An aluminium optical bench is heated to as much as 55 °C and must lose little heat to the sheet-metal deck below. Please design the supports between them. Four are used in each detector, so 600 a year.

Each support stands on the flat floor of a thin plastic pan and carries the flat underside of the bench 10 mm above it. A stainless M4 screw comes up through deck, pan and support into the bench and clamps them all. The support must also cover the pan's 4.5 mm screw hole, so that leaked solvent doesn't run through.

The gap round the supports is filled with 10 mm foam, which we'll punch to suit. The bench with its optics weighs less than 2 kg.

Heat decides the material. A sleeve with a 4.5 mm bore and 12 mm outside has 97 mm² of section. In acetal, at about 0.3 W/mK, four of them 10 mm long pass 0.4 W at a difference of 35 K. In aluminium they would pass over 200 W. The steel screws now leak more than the sleeves do.

Acetal also turns cleanly from bar and stands the solvents.

The 12 mm outside leaves a ring about 3.5 mm wide round the screw hole, which presses on the pan and closes it. A 1 kN screw load gives about 10 MPa on that ring, so the screws should be tightened gently to limit creep.

The length is the 10 mm gap. Both outer edges are broken by 0.2 mm, so that they don't cut the pan.

The model, in FreeCAD:

```python
"""Bench spacer."""

import FreeCAD as App
import Part
from FreeCAD import Vector

CLEAR = {2.5: 2.9, 3: 3.4, 4: 4.5}
FOAM = 10


def sleeve(bore, outside, length, edge=0.3):
    body = Part.makeCylinder(outside / 2, length)
    rims = [e for e in body.Edges if isinstance(e.Curve, Part.Circle)]
    body = body.makeChamfer(edge, rims)
    return body.cut(Part.makeCylinder(bore / 2, length + 2, Vector(0, 0, -1)))


def spacer(bore, outside, length):
    return sleeve(bore, outside, length, 0.2)


def make_bench_spacer():
    return spacer(CLEAR[4], 12, FOAM)


result = make_bench_spacer()
Part.show(result)
```
